Insulate the slots of a 200 V motor stator from its copper. Each of the six slots lies between radius 9.9 and 15 mm. It is 6.2 mm wide inside and 12.1 at the floor before rounding, with corners of R0.8 and R2. It opens to the bore through a 2 mm mouth, by which the wire enters.

The core is 60 mm long, with a 2 mm plastic plate of the same slot shape, but with a 4 mm mouth, on each end. After winding, a flat wedge 5.3 mm wide closes the slot from inside, at radius 10.1, and no copper may see steel past its edges. The winding may reach 120 °C and is soaked in resin. That makes 12,000 slots a year.

Space in the slot belongs to the copper, so the liner is thin: 0.2 mm aramid paper, which stands 120 °C and takes up the resin. It is die-cut flat and hot-formed to the slot.

One piece follows the floor, both sides and the undersides of the tooth tips, and leaves only the 2 mm mouth open for the wire. The lips under the tips are what close the gap at the wedge: it laps each of them by (5.3 - 2) / 2 = 1.65 mm.

At 64 mm long, the liner runs through both end plates. The paper so stands 2 mm out of the steel at each end, where the wire bends and presses hardest, and the plates back it there.

The part in build123d (millimetres):

```python
"""Slot liner."""

from math import cos, radians, tan
from build123d import *

CORE_L = 60
TEETH, TOOTH_W, SLOT_IN, SLOT_OUT, SLOT_R, SLOT_MOUTH = 6, 4.5, 9.9, 15, 0.8, 2
SLOT_FLOOR_R = 2  # keeps the core's yoke deep behind the slot's corners, and so the flux out of the solid steel housing round the core
INSULATOR_T = 2
PAPER_T = 0.2
WEDGE_T = 0.38
LINER_L = CORE_L + 2 * INSULATOR_T
WEDGE_IN = SLOT_IN + PAPER_T  # the wedge laps both lips of the liner
COIL_IN = WEDGE_IN + WEDGE_T


def slot(inset=0, start=SLOT_IN):
    """The stator slot on the x axis, its sides and floor moved in by inset."""
    half = radians(180 / TEETH)
    corners = [(x, x * tan(half) - (TOOTH_W / 2 + inset) / cos(half)) for x in (start, SLOT_OUT - inset)]
    with BuildSketch() as sketch:
        Polygon(*[(x, -y) for x, y in corners], *corners[::-1], align=None)
        fillet(sketch.vertices().group_by(Axis.X)[0], SLOT_R - inset)
        fillet(sketch.vertices().group_by(Axis.X)[-1], SLOT_FLOOR_R - inset)
    return sketch.sketch


with BuildPart() as liner:
    with BuildSketch():
        add(slot())
        add(slot(PAPER_T, WEDGE_IN), mode=Mode.SUBTRACT)
        Rectangle(2 * COIL_IN, SLOT_MOUTH, mode=Mode.SUBTRACT)
    extrude(amount=LINER_L)

result = liner.part
```
